Output shaft of a micro servo, 0.44 N m at stall. Heights are from the top face of the lower bearing.

- Lower bearing: bore 1.5, 2.5 mm wide, inner ring 2.9 across. It takes the downward thrust.
- Upper bearing: bore 5, from 6.0 to 8.0 mm, inner ring 5.8 across.
- An idling gear, bore 2.2 and 3.4 mm high, turns on the shaft directly above the lower bearing, free of thrust. Its bore is countersunk at the top, to 2.6 mm at 90 degrees.
- A ten-tooth pinion (module 0.3, 25 degrees, shift +0.4) drives the shaft at 6.3 mm centres, 3.2 to 1, with 101 N. Its teeth span 3.25 to 5.8 mm. The housing there is 10.16 mm across.
- Below the lower bearing a magnet carrier is pressed on; its magnet starts at -4.9 mm.
- Top end at 11.7 mm: standard 25-tooth, 4.95 mm spline, with an M2.3 x 5 screw.

3,000 a year, indoors, with the top end bare.

Gear, spline and bearing seats are one piece, so no joint has to pass 0.44 N m inside 10 mm. Stainless 420 suits the bare end and hardens to 52 HRC for the teeth.

A moulded blank gives the spline and steps near to size. The 32 gear teeth are hobbed, and the journals, stem and tail are ground after hardening.

The stem under the gear is 2.19 mm, as large as the idling gear allows. The lower bearing takes 101 x 2.35 / 8.25 = 29 N, which bends the stem's root to about 133 MPa; a 0.2 mm fillet eases the notch. The stem's end is a shoulder on the bearing's inner ring, so thrust bypasses the idling gear, which keeps 0.1 mm of float.

A 5.7 mm collar stops 0.1 mm under the upper inner ring and stays within its 5.8. The 1.5 mm tail is 4.6 long and ends 0.3 short of the magnet. Round the M2.3 thread the spline sees about 28 MPa in torsion.

The model, in CadQuery:

```python
"""Output shaft, spline up. z = 0 is the underside of its gear, 3.5 mm above the top face of the lower bearing.

The levels from UPPER_SEAM to SPLINE_TOP count from the underside of the case; the bearing's top face is DECK, at 20.
"""

import cadquery as cq
from math import acos, atan2, cos, hypot, pi, radians, sin, tan

UPPER_SEAM = 19.5
LEAD_IN = 0.2
HORN_SCREW_D, HORN_SCREW_PITCH = 2.3, 0.4
HORN_TAP_DEPTH = 4.7
PILOT_RUN_OUT = 0.7  # drilled beyond each blind thread
MAIN_CENTRES = 6.3


class Teeth:
    def __init__(self, count, shift, addendum, thinning):
        self.count = count
        self.shift, self.addendum = shift, addendum  # in modules
        self.thinning = thinning


MODULE, PRESSURE_ANGLE = 0.3, radians(25)  # the finest hob, at the angle that suits few teeth
DEDENDUM, TIP_CLEARANCE, HOB_CORNER = 1.25, 0.25, 0.3  # in modules
THINNING, SLOW_BACKLASH = 0.005, 0.012


def involute(angle):
    return tan(angle) - angle


def wheel_for(pinion, count, centres, backlash):
    """The wheel that meshes with a pinion at that centre distance; its tips clear the pinion's roots."""
    both = pinion.count + count
    working = acos(MODULE * both / 2 * cos(PRESSURE_ANGLE) / centres)
    shifts = both * (involute(working) - involute(PRESSURE_ANGLE)) / (2 * tan(PRESSURE_ANGLE))
    addendum = centres / MODULE - both / 2 - shifts + DEDENDUM - TIP_CLEARANCE
    return Teeth(count, shifts - pinion.shift, addendum, backlash - pinion.thinning)


PINION_4 = Teeth(10, 0.4, 0.92, THINNING)
OUTPUT_GEAR = wheel_for(PINION_4, 32, MAIN_CENTRES, SLOW_BACKLASH)
OUTPUT_GEAR_T = 2.3
RUNNING_PLAY = 0.01
END_FLOAT = 0.1
GEAR_2_H, GEAR_3_H, GEAR_4_H = 1.9, 3.4, 4
GEAR_3_BORE = 2.2
UPPER_BEARING_BORE, UPPER_BEARING_WIDTH = 5, 2
LOWER_BEARING_BORE = 1.5
SPIGOT_H = 0.5
DECK = UPPER_SEAM + SPIGOT_H
GEAR_2_Z = DECK
GEAR_3_Z = DECK
GEAR_4_Z = GEAR_2_Z + GEAR_2_H
OUTPUT_Z = GEAR_3_Z + GEAR_3_H + END_FLOAT
HIGH_CEILING = GEAR_4_Z + GEAR_4_H + END_FLOAT
SPLINE_TEETH, SPLINE_D, SPLINE_ROOT_D, SPLINE_TOP = 25, 4.95, 4.4, 31.7
SPLINE_CHAMFER, HORN_COUNTERSINK = 0.25, 2.8
COLLAR_D, JOURNAL_D, TAIL_D = 5.7, UPPER_BEARING_BORE, LOWER_BEARING_BORE  # journal and tail are ground to h5, a push fit in the bearings
STEM_D, STEM_L, TAIL_L = GEAR_3_BORE - RUNNING_PLAY, OUTPUT_Z - DECK, 4.6  # the stem's end is a shoulder on the lower bearing
STEM_FILLET, TAIL_FILLET = 0.2, 0.1
COLLAR_H = HIGH_CEILING - END_FLOAT - OUTPUT_Z
JOURNAL_H = HIGH_CEILING + UPPER_BEARING_WIDTH - OUTPUT_Z
SHAFT_H = SPLINE_TOP - OUTPUT_Z


def polar(r, angle):
    return r * cos(angle), r * sin(angle)


def fillet_point(teeth, slope):
    """Radius and half tooth angle of the point that the hob's corner cuts where its normal has that slope."""
    pitch_r, corner = MODULE * teeth.count / 2, MODULE * HOB_CORNER
    depth = MODULE * (DEDENDUM - teeth.shift) - corner
    flat = MODULE * (pi / 4 - DEDENDUM * tan(PRESSURE_ANGLE)) + teeth.thinning / 2 - corner * (1 - sin(PRESSURE_ANGLE)) / cos(PRESSURE_ANGLE)
    along, out = depth / tan(slope) + corner * cos(slope), pitch_r - depth - corner * sin(slope)
    return hypot(along, out), pi / teeth.count - atan2(along, out) + (depth / tan(slope) - flat) / pitch_r


def tooth_radii(teeth):
    """Radii of base, start and tip; the involute begins at start."""
    pitch = MODULE * teeth.count / 2
    base = pitch * cos(PRESSURE_ANGLE)
    start = max(base, fillet_point(teeth, PRESSURE_ANGLE)[0])
    return base, start, pitch + MODULE * (teeth.shift + teeth.addendum)


def half_tooth(teeth, r):
    """Half the angle that a tooth takes at radius r."""
    base, _, _ = tooth_radii(teeth)
    at_pitch = (pi / 2 + 2 * teeth.shift * tan(PRESSURE_ANGLE) - teeth.thinning / MODULE) / teeth.count
    return at_pitch + involute(PRESSURE_ANGLE) - involute(acos(min(1, base / r)))


def flank_points(teeth):
    """Radius and half tooth angle along a flank: the root's fillet, which runs into the involute."""
    _, start, tip = tooth_radii(teeth)
    root_fillet = [fillet_point(teeth, radians(slope)) for slope in (90, 65, 45, 33)]
    return root_fillet + [(r, half_tooth(teeth, r)) for r in (start + (tip - start) * (k / 6) ** 1.5 for k in range(7))]


def gear_outline(teeth):
    """Hobbed teeth, the first one on +x."""
    flank, pitch = flank_points(teeth), 2 * pi / teeth.count
    (root, foot), (tip, land) = flank[0], flank[-1]
    outline = cq.Workplane("XY").moveTo(*polar(root, -foot))
    for middle in (k * pitch for k in range(teeth.count)):
        rising = [polar(r, middle - half) for r, half in flank]
        falling = [polar(r, middle + half) for r, half in reversed(flank)]
        outline = (
            outline.spline(rising[1:], includeCurrent=True)
            .threePointArc(polar(tip, middle), polar(tip, middle + land))
            .spline(falling[1:], includeCurrent=True)
            .lineTo(*polar(root, middle + pitch - foot))
        )
    return outline.close()


def spline_corners():
    """Corners of the output spline."""
    tooth = ((SPLINE_ROOT_D, -0.44), (SPLINE_D, -0.14), (SPLINE_D, 0.14), (SPLINE_ROOT_D, 0.44))
    return [polar(d / 2, 2 * pi * (k + part) / SPLINE_TEETH) for k in range(SPLINE_TEETH) for d, part in tooth]


def stem_outline():
    """Half the section of stem and tail, with a fillet at the root of each."""
    stem_r, tail_r, end = STEM_D / 2, TAIL_D / 2, -STEM_L - TAIL_L
    return (
        cq.Workplane("XZ")
        .moveTo(0, 0)
        .lineTo(0, end)
        .lineTo(tail_r - LEAD_IN, end)
        .lineTo(tail_r, end + LEAD_IN)
        .lineTo(tail_r, -STEM_L - TAIL_FILLET)
        .radiusArc((tail_r + TAIL_FILLET, -STEM_L), TAIL_FILLET)
        .lineTo(stem_r, -STEM_L)
        .lineTo(stem_r, -STEM_FILLET)
        .radiusArc((stem_r + STEM_FILLET, 0), STEM_FILLET)
        .close()
    )


shaft = cq.Workplane("XY").workplane(offset=JOURNAL_H).polyline(spline_corners()).close().extrude(SHAFT_H - JOURNAL_H)
spline_chamfer = (
    cq.Workplane("XZ")
    .polyline([
        (SPLINE_D / 2 - SPLINE_CHAMFER, SHAFT_H),
        (SPLINE_D / 2 + SPLINE_CHAMFER, SHAFT_H - 2 * SPLINE_CHAMFER),
        (SPLINE_D / 2 + SPLINE_CHAMFER, SHAFT_H),
    ])
    .close()
    .revolve(360, (0, 0), (0, 1))
)
shaft = shaft.cut(spline_chamfer)

# Journal, the collar under the bearing's inner ring, and the output gear
shaft = (
    shaft.union(cq.Workplane("XY").circle(JOURNAL_D / 2).extrude(JOURNAL_H))
    .union(cq.Workplane("XY").circle(COLLAR_D / 2).extrude(COLLAR_H))
    .union(gear_outline(OUTPUT_GEAR).extrude(OUTPUT_GEAR_T))
)
shaft = (
    shaft.faces(">Z").workplane()
    .cskHole(HORN_SCREW_D, HORN_COUNTERSINK, 90, HORN_TAP_DEPTH)
    .faces(">Z").workplane()
    .hole(HORN_SCREW_D - HORN_SCREW_PITCH, HORN_TAP_DEPTH + PILOT_RUN_OUT)
)

# The stem carries the idling gear, and its tail the lower bearing and the magnet carrier
shaft = shaft.union(stem_outline().revolve(360, (0, 0), (0, 1)))

result = shaft
```
